Between the grinding cone of a spice mill and the fineness knob below it goes a part that turns with the shaft and keeps the knob from creeping. A spring presses cone, part and knob together with 10.6 to 12.5 N, and the knob's thread tries to drive it back with about 1.2 N mm. The shaft is a 4.5 mm square with corners on a 5.45 circle; at the lowest setting its full section starts only 1.6 mm above the knob's top face. That face is flat to 16 mm across, with a 6 mm hole. The cone is 19.7 mm across, and grounds fall past its rim. A forced knob presses with about 330 N. The yearly need is 100,000, for dry, food-safe use.

The part must be keyed at every setting. At 3 mm high it still has 1.4 mm on the full square at the lowest one; at 1.5 mm it would have none. The square hole is 4.7 mm with R0.9 corners.

Friction holds the knob, so the contact should lie far out. A recess 11 mm across and 0.4 deep in the underside leaves a ring from 5.5 to about 7.4 mm radius. At a friction of 0.2 this gives 10.6 × 0.2 × 6.5 = 14 N mm, over ten times what the thread drives back. The outside is 15 mm, well within the cone's rim and out of the falling grounds.

It is moulded in acetal, parted at the upper face, with 1° of draft on the outside.

The model, in FreeCAD:

```python
"""Cone bush. Cone bush; the ring on its underside brakes the knob"""

from math import radians, tan
import FreeCAD as App
import Part
from FreeCAD import Vector

DRAFT = 1
KEY_W, KEY_FILLET = 4.7, 0.9  # square hole and the radius of its corners
SPACER_R, SPACER_H, BRAKE_R, BRAKE_H = 7.5, 3, 5.5, 0.4


def lean(height, angle=DRAFT):
    """How far a drafted wall moves aside over its height."""
    return height * tan(radians(angle))


key = Part.makeBox(KEY_W, KEY_W, SPACER_H, Vector(-KEY_W / 2, -KEY_W / 2, 0))
key = key.makeFillet(KEY_FILLET, [e for e in key.Edges if e.BoundBox.ZLength > SPACER_H / 2])

spacer = Part.makeCone(SPACER_R - lean(SPACER_H), SPACER_R, SPACER_H)
recess = Part.makeCone(BRAKE_R, BRAKE_R - BRAKE_H, BRAKE_H)
spacer = spacer.cut(recess).cut(key)

result = spacer
Part.show(result)
```
